On a desk robot's right side, a pale grey strip shows as a line between the white body shell and a white side cover. Design that strip.

The shell's side is a flat wall that leans in by 6.5°. Its lower edge is level and lies at the height of the base's rim, where the strip ends too. All sizes are on the wall's plane, with u to the back and v up from the lower edge. The body's curved outer surface, supplied as a file, meets this plane in an arch about 120 long at the bottom, from u = -50 to 70, and 115 high. The strip's outside must carry that surface on. The cover bears on the strip 5.8 mm off the wall and holds it there; nothing else does.

Three pegs on the wall locate it, at (-35, 14), (55, 14) and (16, 94). Each is 2.5 high, 3.06 across at the wall and 2.4 at its tip. An antenna is stuck to the wall inside the arch, so leave the middle open.

It belongs to a battery housing: UL 94 V-0. Children handle it. 2,000 a year.

Tough and V-0 points to a flame-retardant polycarbonate, since plain grades mostly reach only V-2. It is moulded and drawn square to the wall's plane, so that no slide marks the visible face.

The strip is an arch, 5.8 deep to fill the room between wall and cover, with a 2 mm wall behind the outer surface and an open middle. The outer surface would run out in a feather edge at the shell, and the inner surface at the cover; such an edge moulds badly and chips. A square land of 0.6 mm ends each. Along the shell the strip's outside therefore stands back by 0.4 to 1 mm, which shows as a fine groove.

Three sleeves, 6.2 across at the wall, sit on the pegs. Their 3.2 mm bores leave 0.14 at the pegs' roots, so the strip drops on by hand and still lines up with the shell. A rib joins each sleeve to the arch, 1.2 thick at the cover and 1 at the wall. That is at most 60% of the 2 mm wall it backs, the usual limit; a rib of 1.6 would be 80%, and would show as a sink mark on the visible face. There are no screws, since the cover already traps the strip.

The model, in CadQuery:

```python
"""Right strip."""

import math
import cadquery as cq

WALL = 2
SKIRT_Z = 19
PLATE_Z, PLATE_SLOPE = 137, 6  # the flat of the shoulders
BODY = ((SKIRT_Z, 0, 90, -69, 3, 80, 2.7, 3.6, 0),
        (42, 1, 87, -68, 8, 74, 2.7, 3.7, 0),
        (83, 3, 80, -61, 13, 63, 3.0, 3.8, 0),
        (112, 4, 68, -56, 17, 56, 3.7, 4.0, 0),
        (135, 6.5, 57, -53, 20, 45, 4.4, 4.2, 0),
        (136.5, PLATE_SLOPE, 48, -38, 12, 38, 4.0, 4.0, 0),
        (PLATE_Z, PLATE_SLOPE, 37, -22, 4, 29, 3.8, 3.8, 0))
ROUND = [k * math.pi / 20 for k in range(40)]
DRAFT = 1
LAND = 0.6
SIDE_X, SIDE_LEAN, SIDE_TOE, STRIP_W = 71.2, 6.5, 2, 5.8  # the plane of the shoulder strips
STRIP_PEGS, PEG_D = ((-35, 14), (55, 14), (16, 94)), 3


def tan(degrees):
    return math.tan(math.radians(degrees))


def side_plane():
    """The plane of the shoulder strip: z points out of the robot, y up."""
    lean, toe = math.radians(SIDE_LEAN), math.radians(SIDE_TOE)
    out = math.cos(lean) * math.cos(toe), math.cos(lean) * math.sin(toe), math.sin(lean)
    return cq.Plane(origin=(SIDE_X, 0, SKIRT_Z), xDir=(-math.sin(toe), math.cos(toe), 0), normal=out)


def faired(rows, u):
    """The row at u, 0 to 1, of the B-spline that the rows control."""
    degree = min(3, len(rows) - 1)
    spans = len(rows) - degree
    knots = [0] * degree + [k / spans for k in range(spans + 1)] + [1] * degree
    first = min(max(int(u * spans), 0), spans - 1)
    mix = list(rows[first:first + degree + 1])
    for level in range(1, degree + 1):
        for j in range(degree, level - 1, -1):
            share = (u - knots[first + j]) / (knots[first + j + 1 + degree - level] - knots[first + j])
            mix[j] = [a + (b - a) * share for a, b in zip(mix[j - 1], mix[j])]
    return mix[degree]


def on_row(row, turn):
    z, slope, half, front, widest, back, n_front, n_back, arch = row
    sin, cos = math.sin(turn), math.cos(turn)
    n = n_back if cos > 0 else n_front
    reach = (abs(sin) ** n + abs(cos) ** n) ** (-1 / n)
    y = widest + (back - widest if cos > 0 else widest - front) * reach * cos
    return cq.Vector(half * reach * sin, y, z + y * tan(slope) + arch * max(-reach * cos, 0) ** 3)


def ring(points):
    edge = cq.Edge.makeSpline(points, periodic=True, parameters=list(range(len(points) + 1)))
    return cq.Wire.assembleEdges([edge])


def skin(rows, wall=0, count=25, below=0):
    """The solid inside the rows, less a wall. It runs straight on to the height below."""
    rings = []
    for k in range(count):
        row, before, after = [faired(rows, k / (count - 1) + step) for step in (0, -1e-4, 1e-4)]
        points = []
        for turn in ROUND:
            p = on_row(row, turn)
            along = on_row(after, turn) - on_row(before, turn)
            normal = along.cross(on_row(row, turn + 1e-3) - on_row(row, turn - 1e-3)).normalized()
            points.append(p - normal * wall)
        if k == count - 1:  # a closed end is flat
            lift = sum(p.z - p.y * tan(row[1]) for p in points) / len(points)
            points = [cq.Vector(p.x, p.y, lift + p.y * tan(row[1])) for p in points]
        rings.append(points)
    runs = [(p, p - q, (below - p.z) / (p.z - q.z)) for p, q in zip(rings[0], rings[1])]
    n = math.ceil(min(steps for *_, steps in runs))
    more = [[p + step * (k + (steps - n) * (k / n) ** 2) for p, step, steps in runs] for k in range(1, n + 1)]
    return cq.Solid.makeLoft([ring(points) for points in more[::-1] + rings])


def slab(z0, z1, size=400):
    return cq.Workplane("XY", origin=(0, 0, z0)).box(size, size, z1 - z0, centered=(True, True, False))


def post(d, height, at, draft=DRAFT):
    """A boss that is d across at its tip, which is at the given point, and widens upwards."""
    return cq.Solid.makeCone(d / 2, d / 2 + height * tan(draft), height, at)


def pilot(d, depth, at):
    """A drafted hole that is d across at the given point and goes up from there."""
    return cq.Solid.makeCone(d / 2, d / 2 - depth * tan(0.6), depth, at)


def side_skin(wall, start, end):
    """The skin from start to end beyond the plane of the strip, in that plane's frame."""
    return cq.Workplane(obj=side_plane().toLocalCoords(skin(BODY, wall))).intersect(slab(start, end))


def landed(solid, way):
    """Adds a square land to the solid's flat face on that side, where a feather edge would be."""
    flat = solid.faces("<Z" if way < 0 else ">Z").val()
    return solid.union(cq.Workplane(obj=cq.Solid.extrudeLinear(flat, cq.Vector(0, 0, way * LAND))))


def below_skirt():
    return cq.Workplane(obj=side_plane().toLocalCoords(slab(-40, SKIRT_Z).val()))


def make_tabs():
    """They sit on the shell's pegs."""
    height = STRIP_W + 1
    tabs = cq.Workplane("XY")
    for (u, v), outward in zip(STRIP_PEGS, (180, 0, 100)):
        turn = math.radians(outward)
        top = cq.Plane(origin=(u, v, height), xDir=(math.cos(turn), math.sin(turn), 0), normal=(0, 0, -1))
        peg = cq.Vector(u, v, 0)
        tab = (
            cq.Workplane(top)
            .center(26 / 2, 0)
            .rect(26, 1.2)  # 60% of the wall, so that no sink mark shows outside
            .extrude(height, taper=DRAFT)
            .union(cq.Workplane(obj=post(PEG_D + 3.2, height, peg)))
            .cut(cq.Workplane(obj=pilot(PEG_D + 0.2, height, peg)))
        )
        tabs = tabs.union(tab)
    return tabs


def make_right_strip():
    outside = landed(side_skin(0, LAND, STRIP_W), -1)
    inside = landed(side_skin(WALL, -1, STRIP_W - LAND), 1)
    return outside.cut(below_skirt()).cut(inside.cut(make_tabs()))


result = make_right_strip()
```
